Please connect the overview camera of a robot to its tilt head.

Put the origin on the tilt axis, x toward the front, z up, with the camera parked. The head's output flange is 40 mm in diameter, with four M4 threads on a 28 mm circle at 45°. The camera's housing has three M4 threads in its side, at (100, −40), (115, −40) and (130, −40). Flange and housing side lie in one plane, 40 mm from the camera's middle. The side away from the camera is open.

The camera with its housing weighs about 2 kg, centred some 200 mm from the axis. The tilt drive can push with 16 N m if the camera strikes something. It works outdoors, from −20 to 60 °C. Thirty are needed a year.

Since both faces lie in one plane, a flat plate joins them without spacers or bends. It is laser-cut from 4.76 mm 6061-T6, drilled and painted.

The outline is a rounded hull about the two screw groups. It has a 23 mm radius round the tilt axis, which covers the 40 mm flange, and 12 mm radii round the camera's end. There it rises 43 mm above the screw row, so the plate stays deep where the head's moment enters the camera.

The 16 N m of a blocked drive bends the plate in its own plane. The weakest section runs through two of the flange's screw holes, about 46 mm deep, and sees some 11 MPa. The camera's 2 kg, 40 mm to one side, adds a twist of only 0.8 N m.

M4 button screws hold both ends, so the camera comes off without disturbing the tilt head.

The model, in CadQuery:

```python
"""Camera arm. Drawn with the tilt axis at x = -218, z = 221, and the camera's middle at y = 0; the plate lies from y = 40 to 44.76."""

import math
import cadquery as cq

T5 = 4.76
CLEARANCE = 4.5  # M4, ISO 273, medium


def runs(circles):
    """The straight runs (start, end) of a band laid anticlockwise along circles (x, y, r)."""
    found = []
    for (x0, y0, r0), (x1, y1, r1) in zip(circles, circles[1:]):
        angle = math.atan2(y1 - y0, x1 - x0) + math.asin((r0 - r1) / math.hypot(x1 - x0, y1 - y0))
        out_x, out_y = math.sin(angle), -math.cos(angle)
        found.append(((x0 + out_x * r0, y0 + out_y * r0), (x1 + out_x * r1, y1 + out_y * r1)))
    return found


def outline(workplane, circles):
    """The closed band around circles, drawn on workplane."""
    straight = runs(circles + circles[:1])
    wire = workplane.moveTo(*straight[0][0])
    for (_, end), (following, _) in zip(straight, straight[1:] + straight[:1]):
        wire = wire.lineTo(*end).tangentArcPoint(following, relative=False)
    return wire.close()


TILT_AT = (-218, 221)
CAMERA_HALF = 40
CAMERA_ARM_SCREWS = [(-118, 181), (-103, 181), (-88, 181)]

side = cq.Workplane("XZ", origin=(0, CAMERA_HALF + T5, 0))  # extrudes toward -y

arm = (
    outline(side, [(*TILT_AT, 23), (-120, 182, 12), (-88, 182, 12), (-105, 212, 12)])
    .extrude(T5)
    .pushPoints(CAMERA_ARM_SCREWS)
    .circle(CLEARANCE / 2)
    .cutBlind(T5)
    .center(*TILT_AT)
    .polarArray(28 / 2, 45, 360, 4)
    .circle(CLEARANCE / 2)
    .cutBlind(T5)
)

result = arm
```
